A plastic slat chain slides along a conveyor at up to 15 m/min. This strip is the surface that it slides on, one on each side of the chain's middle rib.

- Datum: the drive sprocket's axis; the idler's axis is 940 mm behind it. The chain moves toward the drive.
- The strip sits on an aluminium carrier 16 mm wide, which runs from 45 to 895 mm behind the datum. A dovetail rib stands on the carrier: 7 mm wide at its root, 10 mm at its top, 3 mm high.
- The carrier has one M4 thread, 880 mm behind the datum.
- The slats run 6 mm above the carrier's face. The chain's rib passes 0.5 mm beside the carrier's inner edge.
- Load: about 10 N, spread along the strip.
- Temperature swings of 15 K, syrup, wiping. It is a wear part and must be easy to change.
- 120 a year.

Polyethylene slides well against a plastic chain and shrugs off syrup, but it grows: 850 mm of it lengthens by about 2.3 mm over 15 K. Screwed down along its length, it would buckle up into the slats.

So the strip is held along its whole length by the carrier's rib and fixed at one point only. The groove is 0.2 mm wider than the rib on each side, so the strip slides on from the end and can move. The single countersunk M4 screw is 15 mm from the tail end. The chain drags toward the drive, which pulls the strip straight from there.

The section is 16 mm wide, flush with the carrier, and 6 mm thick with a 3 mm deep groove. That leaves 3 mm over the rib, and the screw's head needs 2.5 mm of it. It is sawn to 850 mm from slide-on profile, then countersunk and bevelled in a jig.

A 9 mm countersink would leave the screw's head flush with the running face, and the first wear would let the slats rub on steel. At 9.8 mm it sets the head 0.4 mm down, still 0.1 mm clear of the rib; the strip must be changed before it has worn by 0.4 mm.

The slats come on at the tail end. Left square, it would be level with their underside, and a slat that runs slightly low would catch on it. So the upper edge of that end has a bevel 1 mm deep and 5 mm long.

The part in CadQuery (millimetres):

```python
"""Infeed wear strip. x = 0 is the drive sprocket's axis, and the chain moves toward +x; y = 0 is the strip's own middle;
z = 0 is the carrier's underside, 10 below the face that the strip sits on."""

import cadquery as cq

CLEAR = {3: 3.4, 4: 4.5, 5: 5.5, 6: 6.6, 8: 9, 10: 11, 12: 13.5}  # ISO 273, medium
INFEED = dict(length=940)
SPACER = 16
STRIP_W = 16
STRIP_T = 6
STRIP_SHORT = 45
HEAD_DOWN = 0.4  # the strip may wear by less than this before the slats meet the screw
BEVEL_L, BEVEL_H = 5, 1  # at the tail end, where the slats come on
RIB_ROOT, RIB_TOP, RIB_H, RIB_PLAY = 7, 10, 3, 0.2  # each polyethylene strip slides on a dovetail and has one screw, so that it grows freely


def symmetric(half):
    """A section from its half on the +x side."""
    return half + [(-x, y) for x, y in half[::-1]]


def dovetail(z, way, play=0):
    """Half of the rib that holds a strip, from its root at z; with play, half of the strip's groove."""
    return [(RIB_ROOT / 2 + play, z), (RIB_TOP / 2 + play, z + way * RIB_H)]


CARRIER_T = SPACER - STRIP_T
STRIP_SECTION = symmetric([(STRIP_W / 2, SPACER), (STRIP_W / 2, CARRIER_T), *dovetail(CARRIER_T, 1, RIB_PLAY)])


def strip_ends(line):
    return (STRIP_SHORT - line["length"], -STRIP_SHORT)


def strip_anchor(line):
    """At the tail, so that the chain draws the strip straight."""
    return strip_ends(line)[0] + 15


line = INFEED
tail, head = strip_ends(line)

part = cq.Workplane("YZ", origin=(tail, 0, 0)).polyline(STRIP_SECTION).close().extrude(head - tail)

# Clearance hole for an ISO 10642 screw
screw = 4
head_r = 1.12 * screw + HEAD_DOWN  # at 90 deg, the head sinks by as much as the radius grows
part = (
    part.copyWorkplane(cq.Workplane("XY", origin=(0, 0, SPACER)))
    .pushPoints([(strip_anchor(line), 0)])
    .cskHole(CLEAR[screw], 2 * head_r, 90)
)

bevel = (
    cq.Workplane("XZ")
    .polyline([(tail, SPACER - BEVEL_H), (tail + BEVEL_L, SPACER), (tail, SPACER)])
    .close()
    .extrude(STRIP_W / 2, both=True)
)

result = part.cut(bevel)
```
